Until launch day a satellite's telescope must stay closed against dust.

- The opening is in an aluminium collar: outside 205 mm, mouth 170 mm, with six M4 threads on a 186 mm circle in its top face.
- A silicone gasket, 1.5 mm thick, is bonded under this piece, and has to be pressed to 1.25 mm all round.
- The telescope's highest part lies 4 mm below this piece's underside.
- Someone may lean on it with 100 N.
- It is removed with a hex key and does not fly. One is needed a year.

A flat disc does the whole job, so I cut it by laser from 6 mm 6061-T6, at the collar's own 205 mm. Six 4.5 mm holes on the 186 mm circle take the screws.

The thickness serves the gasket. The screws stand 93 mm apart, and the disc has to press the rubber between them as well as under them. With 100 N on its middle it bends about 0.03 mm, against 4 mm of free space, so the telescope is safe.

It weighs 0.53 kg. As it stays on the ground, thinning it would gain nothing in flight. Tumbling takes off the sharp edges before it is painted.

CAD program (OpenSCAD, mm):

```openscad
// Lid.

$fn = 192;

eps = 0.01;

clear_m4 = 4.5;
collar_d = 205;

// diameter, thickness, screw circle, screws
diameter = collar_d;
thickness = 6;
screw_circle = 186;
screws = 6;

module drill(d, depth) {
    translate([0, 0, -eps])
        cylinder(d = d, h = depth + 2 * eps);
}

difference() {
    cylinder(d = diameter, h = thickness);
    for (i = [0 : screws - 1])
        rotate([0, 0, 360 * i / screws])
            translate([screw_circle / 2, 0, 0])
                drill(clear_m4, thickness);
}
```
